This post guides the right edge of a lifting door and hides its counterweight. Measure x outward from the face toward the opening, y back from the front and z up from the rail it stands on; it is 1,060 mm high. The door's plastic tongue is 13.4 mm thick, centred at y = 20, and reaches 27.5 mm in. A 3 mm rope comes down at x = 24, y = 33, and a 35 mm square weight runs at x = 24, y = 97. Two cross rails with M8 cores butt against the inner face at y = 62, z = 555 and 800. One M8 screw comes up from below at x = 44, y = 20, and a pulley block is bolted on top. A window strip fixes to the outer face at y = 20 with M6 slot nuts. The ropes press down with about 90 N. We build 25 a year, for a damp hall.

Guide, rope channel and weight shaft all run the full height unchanged, so one extruded section does the work of several bolted parts. It is 6063-T6, anodised, 80 x 120 mm, sawn to 1,060 mm.

The guide slit is 14 mm wide and 31 mm deep: 0.3 mm of play each side of the tongue and 3.5 mm beyond its end. A recess beside it lets the rope pass behind the tongue. The shaft is 40 x 38 mm, which leaves the weight 2.5 and 1.5 mm a side.

Two ports of 6.8 mm run through the section, the tapping size for M8. They take the screw from below and two from the pulley block. A slot in the outer face takes the window's nuts.

The cross rails' screws bear on the 6 mm inner wall. Their heads and the key get there through 14 mm holes in the outer wall. The sawn section alone gives these screws no way through, and the cross rails couldn't be screwed on. So at y = 62, z = 555 and 800 a 9 mm hole is drilled through the inner wall and, in line with it, a 14 mm hole through the outer wall, which the screw's 13 mm head passes with 0.5 mm a side.

The part in CadQuery (millimetres):

```python
"""Right door post."""

import cadquery as cq

WAIST_Z = 860
POST_Z = 1920
HALF = 20
SLOT, LIP, SLOT_DEPTH, CORE, BAR_R = 8.4, 4.5, 12, 6.8, 3
POST_W = 80
POST_D = 120
POST_PORTS, GUIDE = ((44, 20), (62, 97)), 14  # screw ports and the width of the guide
RAIL_Y, RAIL_Z = 62, (555, 800)  # where the cross rails' screws pass the inner wall
LENGTH = POST_Z - WAIST_Z


def block(x0, x1, y0, y1):
    """A bar of the post's full length within these sides."""
    return cq.Workplane("XY").box(x1 - x0, y1 - y0, LENGTH, centered=False).translate((x0, y0, 0))


def slot():
    """A slot 8 that opens through the outer face."""
    half = [(SLOT / 2, 1), (SLOT / 2, -LIP), (10, -LIP), (10, -7), (4.5, -SLOT_DEPTH)]
    points = [(y, -x) for x, y in half] + [(y, x) for x, y in half[::-1]]
    return cq.Workplane("XY", origin=(POST_W, HALF, 0)).polyline(points).close().extrude(LENGTH)


def post():
    """The door post: a guide with a recess for the rope, a well for the counterweight, two screw ports and an outer slot. Its inner face, toward the opening, is at x = 0."""
    body = block(0, POST_W, 0, POST_D).edges("|Z").fillet(BAR_R)
    for room in ((4, 42, 3.5, 9.5), (4, 14.5, 30.5, 46), (18, 31, 41.5, 46), (35, 64, 30, 46), (46, 64, 4, 26), (6, 76, 50, 74), (4, 44, 78, 116), (48, 76, 78, 95), (48, 76, 99, 116), (68, 76, 34, 46)):
        body = body.cut(block(*room))
    body = body.cut(block(-1, 31, HALF - GUIDE / 2, HALF + GUIDE / 2).union(block(18, 31, HALF, 38)))
    body = body.cut(slot())
    ports = cq.Workplane("XY").pushPoints(POST_PORTS)
    body = body.union(ports.circle(14 / 2).extrude(LENGTH))
    return body.cut(ports.circle(CORE / 2).extrude(LENGTH))


result = post()
for x, d, length in ((-1, 9, 8), (POST_W - 5, 14, 6)):  # the screw's hole in the inner wall, and its head's way in through the outer wall
    holes = (
        cq.Workplane("YZ", origin=(x, 0, 0))
        .pushPoints([(RAIL_Y, z) for z in RAIL_Z])
        .circle(d / 2)
        .extrude(length)
    )
    result = result.cut(holes)
```
